Wanted: a support for one side of a swivelling air cylinder, 1,600 a year. Two of them carry each cylinder on a flat aluminium carriage, 12 mm thick, which is the datum.

The cylinder is 72 mm in diameter and lies level, with its swivel axis 48 mm above the carriage. On each side a 16 mm pin sticks out, from 39 to 54 mm off the cylinder's centre line. The cylinder pushes with 1,680 N along its length, shared by both supports, and rocks a little at every stroke. Screws can come up through the carriage. Expect bag dust and no regular greasing. It travels on a robot, so weight counts.

Each block takes 840 N, 48 mm above its foot: a tilting moment of 40 N m along the cylinder. So the foot is 56 mm long in that direction, with two M6 threads 36 mm apart. Even if one screw pivoted on the other, it would pull only 1.1 kN. The threads are 15 mm deep and stop short of the bore.

The thickness of 15 mm uses the pin's full length. An 18 mm bore takes a plain bush for the 16 mm pin, as the pin would wear bare aluminium; its pressure is only 840 / (16 × 15) = 3.5 MPa. A 17 mm radius round the bore leaves 8 mm of wall, and the sides taper straight down to the foot.

The profile is the same all through, so it is laser cut from 15 mm 6061-T6 plate, with 1 mm to spare on the foot. Only the foot, bore and threads are machined. The foot is milled in the same clamping as the bore: a laser-cut edge can lean 0.2 mm over 15 mm, and the pin would then bind in its bush.

The model, in OpenSCAD:

```openscad
// Trunnion block.

$fn = 96;

PITCH = 1; // M6
CARRIAGE_TOP = -114;
SHAFT_Z = -163;
LEVER_R = 105;
FORK_SWING = 45;
TRUNNION_WIDTH = 56;
BUSH = [16, 18, 15];
CYLINDER_Z = round(SHAFT_Z + LEVER_R * cos(FORK_SWING / 2));
TRUNNION_SCREWS = [-18, 18];
eps = 0.01;

// A plain hole down from the face at z = 0.
module hole(d, depth) {
    translate([0, 0, -depth])
        cylinder(d = d, h = depth + eps);
}

// A blind thread, drilled three pitches deeper.
module tapped(d, depth) {
    hole(d, depth);
    hole(d - PITCH, depth + 3 * PITCH);
}

// A bearing block whose foot lies at y = height.
module pillow_block(width, height, r, thickness) {
    linear_extrude(thickness)
        hull() {
            circle(r);
            for (x = [2 - width / 2, width / 2 - 2])
                translate([x, height - 2])
                    circle(2);
        }
}

module trunnion_block() {
    height = CYLINDER_Z - CARRIAGE_TOP;
    difference() {
        pillow_block(TRUNNION_WIDTH, height, 17, BUSH[2]);
        translate([0, 0, -eps])
            cylinder(d = BUSH[1], h = BUSH[2] + 2 * eps);
        for (x = TRUNNION_SCREWS)
            translate([x, height, BUSH[2] / 2])
                rotate([-90, 0, 0])
                    tapped(6, 15);
    }
}

trunnion_block();
```
